Design the turning output of a robot-joint reducer: the inner ring of its bearing and the flange for the robot's link in one. z = 0 is the face against the gear cup, z = 18.5 the link's face.

- Cup side: eight M8 screws on a 40 circle, entering 8.8; four 4 mm dowels on 35, midway between screws, entering 7.1; a 25.98 spigot entering 2.8.
- Link side: eight M10 screws on 55, 15 deep, and a 26 mm spigot. A 26 mm sealing cap sits in the bore between the two spigots.
- Rollers: 6 x 5.8, crossed at 45 degrees, on an 80 circle at z = 6. The fixed ring's land is 81.
- Lip seal for 78, lip near z = 13, pushed on from the link side.

Loads: 333 Nm peak torque, 600 Nm in a collision, 310 Nm tilting, 1.7 kN on one roller. No grease may escape. Quantity: 3,000 a year.

Two screw patterns and a raceway have to share a ring only 18.5 long. Turning the M10 holes by 22.5 degrees against the M8 holes leaves 2.8 mm between the threads, and 3 mm remain between the M10 threads and the bottom of the roller groove.

All screw and dowel holes are blind. The M10 holes are drilled 17.3 deep with a flat floor, which leaves 1.2 mm of steel against the grease. The dowel holes are 4.03, a close fit, so the dowels bear soon after the joint slips.

The ring is forged and turned from 100Cr6. Only the groove and the seal track are induction hardened, then ground; the threads stay soft. A 26 H7 bore right through centres cup and link on one surface.

The lip has to stretch over the end, so a 30 degree cone starts 4.5 under the 78 track and is rounded where it meets it. The land beside the groove is 79, 1 mm clear of the fixed ring.

CAD program (FreeCAD, mm):

```python
"""Output ring."""

from math import radians, sin, sqrt, tan
import FreeCAD as App
import Part
from FreeCAD import Vector

EDGE = 0.5  # usual chamfer and lead-in
SMALL_EDGE = 0.3
FLANGE_T = 12
MOTOR_PILOT_L = 3
BARREL_L = 23
FLANGE_BACK = MOTOR_PILOT_L + FLANGE_T
SEAM = FLANGE_BACK + BARREL_L
CUP_AT = 0.5
CUP_L = 41.5
CENTRE_BORE = 26  # H7, through cup and output ring
CUP_SCREWS = 8
CUP_THREAD = 8
CUP_CIRCLE = 40
CUP_THREAD_L, CUP_DRILL_L = 11, 14
RING_L = 17
STEP_L = 4.5
OUTPUT_AT, OUTPUT_L, OUTPUT_D = CUP_AT + CUP_L, 18.5, 78
OUTPUT_HOLES, OUTPUT_THREAD, OUTPUT_CIRCLE = 8, 10, 55
OUTPUT_THREAD_L, OUTPUT_DRILL_L = 15, 17.3  # blind with a flat floor, so that no grease gets out
OUTPUT_START = 180 / OUTPUT_HOLES
ROLLER_D = 6
ROLLER_CIRCLE = 80
ROLLER_AT = 48
ROLLER_PRELOAD = 0.003
INNER_LAND_D = 79
VEE = (ROLLER_D - ROLLER_PRELOAD) / sqrt(2)  # from a roller's centre to the point of either groove
RELIEF_W, RELIEF_DEPTH = 1.1, 4.5  # at the point of each groove; depth from the roller circle
SEAT_DEPTH = 5.5
TRACK_LEAD, TRACK_LEAD_ANGLE, TRACK_ROUND = 4.5, 30, 2  # the rounded cone that opens the lip starts so far under the track, to ISO 6194
SEAL_AT = SEAM + RING_L + STEP_L - SEAT_DEPTH
TRACK_START = SEAL_AT - OUTPUT_AT - EDGE
TRACK_END = OUTPUT_L - TRACK_LEAD / 2 / tan(radians(TRACK_LEAD_ANGLE))
CUP_DOWELS = 4
CUP_DOWEL_CIRCLE = 35
CUP_DOWEL_CLOSE = 4.03
CUP_DOWEL_DRILL_L = 8.5
PITCH = {3: 0.5, 4: 0.7, 6: 1, 8: 1.25, 10: 1.5}  # ISO coarse threads
DRILL_POINT = 140


def half_section(corners):
    """What a turned piece is revolved from. A corner is (diameter, z), or (diameter, z, "C" or "R", size) with a chamfer or a radius."""
    points = [Vector(d / 2, 0, z) for d, z, *_ in corners]
    path = []  # one point for a sharp corner, two for a chamfer, three for a radius
    for i, corner in enumerate(corners):
        p = points[i]
        if len(corner) == 2:
            path.append([p])
            continue
        kind, size = corner[2:]
        before = (points[i - 1] - p).normalize()
        after = (points[(i + 1) % len(points)] - p).normalize()
        if kind == "C":
            path.append([p + before * size, p + after * size])
        else:
            half = before.getAngle(after) / 2
            setback = size / tan(half)
            middle = p + (before + after).normalize() * (size / sin(half) - size)
            path.append([p + before * setback, middle, p + after * setback])
    edges = []
    for i, corner in enumerate(path):
        edges.append(Part.LineSegment(path[i - 1][-1], corner[0]).toShape())
        if len(corner) == 2:
            edges.append(Part.LineSegment(*corner).toShape())
        elif len(corner) == 3:
            edges.append(Part.Arc(*corner).toShape())
    return Part.Face(Part.Wire(edges))


def vee_groove(land_d, z, way):
    """Corners of a roller groove at z, in rising z: way is 1 in the outer ring and -1 in the inner."""
    mouth = VEE - abs(land_d - ROLLER_CIRCLE) / 2
    half = [(land_d, mouth), (ROLLER_CIRCLE + way * (2 * VEE - RELIEF_W), RELIEF_W / 2), (ROLLER_CIRCLE + way * 2 * RELIEF_DEPTH, RELIEF_W / 2)]
    return [(d, z - w) for d, w in half] + [(d, z + w) for d, w in reversed(half)]


def blind_hole(d, depth, thread=0, thread_depth=0):
    """A drilled hole down from z = 0 with its point; a thread stands in it at its major diameter."""
    mouth = [(thread, 0), (thread, -thread_depth), (d, -thread_depth)] if thread else [(d, 0)]
    point = d / 2 / tan(radians(DRILL_POINT / 2))
    profile = half_section([(0, 0), *mouth, (d, -depth), (0, -depth - point)])
    return profile.revolve(Vector(0, 0, 0), Vector(0, 0, 1), 360)


def tap_drill(thread):
    return round(thread - PITCH[thread] + 0.01, 1)


def tapped_hole(thread, thread_depth, drill_depth):
    return blind_hole(tap_drill(thread), drill_depth, thread, thread_depth)


def facing_motor(z):
    """A face at z that looks toward the motor."""
    return App.Placement(Vector(0, 0, z), App.Rotation(Vector(1, 0, 0), 180))


def on_circle(shape, face, diameter, count, start=0):
    """Copies of a shape, evenly spaced on a circle on a face."""
    copies = []
    for i in range(count):
        turn = App.Placement(Vector(0, 0, 0), App.Rotation(Vector(0, 0, 1), start + i * 360 / count))
        out = App.Placement(Vector(diameter / 2, 0, 0), App.Rotation())
        copies.append(shape.transformed((face * turn * out).toMatrix()))
    return copies


section = half_section([
    (CENTRE_BORE, 0, "C", EDGE), (INNER_LAND_D, 0, "C", SMALL_EDGE), *vee_groove(INNER_LAND_D, ROLLER_AT - OUTPUT_AT, -1),
    (INNER_LAND_D, TRACK_START - EDGE), (OUTPUT_D, TRACK_START), (OUTPUT_D, TRACK_END, "R", TRACK_ROUND), (OUTPUT_D - TRACK_LEAD, OUTPUT_L),
    (CENTRE_BORE, OUTPUT_L, "C", EDGE)])
cup_hole = tapped_hole(CUP_THREAD, CUP_THREAD_L, CUP_DRILL_L)
dowel_hole = blind_hole(CUP_DOWEL_CLOSE, CUP_DOWEL_DRILL_L)
output_hole = Part.makeCylinder(tap_drill(OUTPUT_THREAD) / 2, OUTPUT_DRILL_L, Vector(0, 0, -OUTPUT_DRILL_L)).fuse(
    Part.makeCylinder(OUTPUT_THREAD / 2, OUTPUT_THREAD_L, Vector(0, 0, -OUTPUT_THREAD_L))).removeSplitter()

ring = section.revolve(Vector(0, 0, 0), Vector(0, 0, 1), 360)
output_face = App.Placement(Vector(0, 0, OUTPUT_L), App.Rotation())
holes = on_circle(output_hole, output_face, OUTPUT_CIRCLE, OUTPUT_HOLES, OUTPUT_START)
holes += on_circle(cup_hole, facing_motor(0), CUP_CIRCLE, CUP_SCREWS)
holes += on_circle(dowel_hole, facing_motor(0), CUP_DOWEL_CIRCLE, CUP_DOWELS, -OUTPUT_START)

result = ring.cut(holes)
Part.show(result)
```
